The lock on a drone's folding arm pulls through an M4 stud, and the stud must swing by up to 100 degrees when the lock opens. We need the piece that anchors it to the hinge casting. Two cast ribs, each 4.6 mm thick and 7.2 mm apart, have an 8 mm bore reamed through them; the stud enters midway between, square to the bore. The pull is 820 N when locked and 920 N as the lever passes centre, and it returns each time the drone is folded. The spot is exposed to spray chemicals and washing. Volume is 80,000 a year.

A plain cross pin does both jobs: it turns in the ribs and holds the stud's thread. It is 7.88 mm across, so it turns freely in the 8 mm bore, and 17 mm long, which spans both ribs.

An M4 thread goes right through the middle, giving almost two diameters of engagement. Once the stud is in, it stands between the ribs and keeps the pin from sliding out, so no clip is needed.

The tapped hole is also the weakest section. With 460 N on each rib and 5.9 mm to the rib's middle, the moment is 2.7 N m and the stress about 200 MPa. Hardened 420 stainless carries that easily, resists wear in the bores and doesn't need plating.

At this volume the blank is cold-formed from wire, then cross-drilled, tapped and hardened. Chamfers of 0.4 mm lead it into the ribs.

The model, in FreeCAD:

```python
"""Anchor pin."""

import FreeCAD as App
import Part
from FreeCAD import Vector

LOCK_PIN_D = 8
LOCK_PIN_PLAY = 0.12
ANCHOR_PIN_LENGTH = 17


def hole(at, along, d, depth, **more):
    """A drilled hole; tap: the depth of its thread, ream: finished with a reamer."""
    return dict(at=Vector(*at), along=Vector(*along), d=d, depth=depth, **more)


ANCHOR_PIN_HOLES = [hole((LOCK_PIN_D / 2, 0, 0), (-1, 0, 0), 4, 11, tap=9.5)]


def drill(shape, holes):
    return shape.cut([Part.makeCylinder(h["d"] / 2, h["depth"], h["at"], h["along"]) for h in holes])


length = ANCHOR_PIN_LENGTH
holes = ANCHOR_PIN_HOLES

pin = Part.makeCylinder((LOCK_PIN_D - LOCK_PIN_PLAY) / 2, length, Vector(0, 0, -length / 2))
pin = pin.makeChamfer(0.4, [e for e in pin.Edges if isinstance(e.Curve, Part.Circle)])
pin = drill(pin, holes)

result = pin
Part.show(result)
```
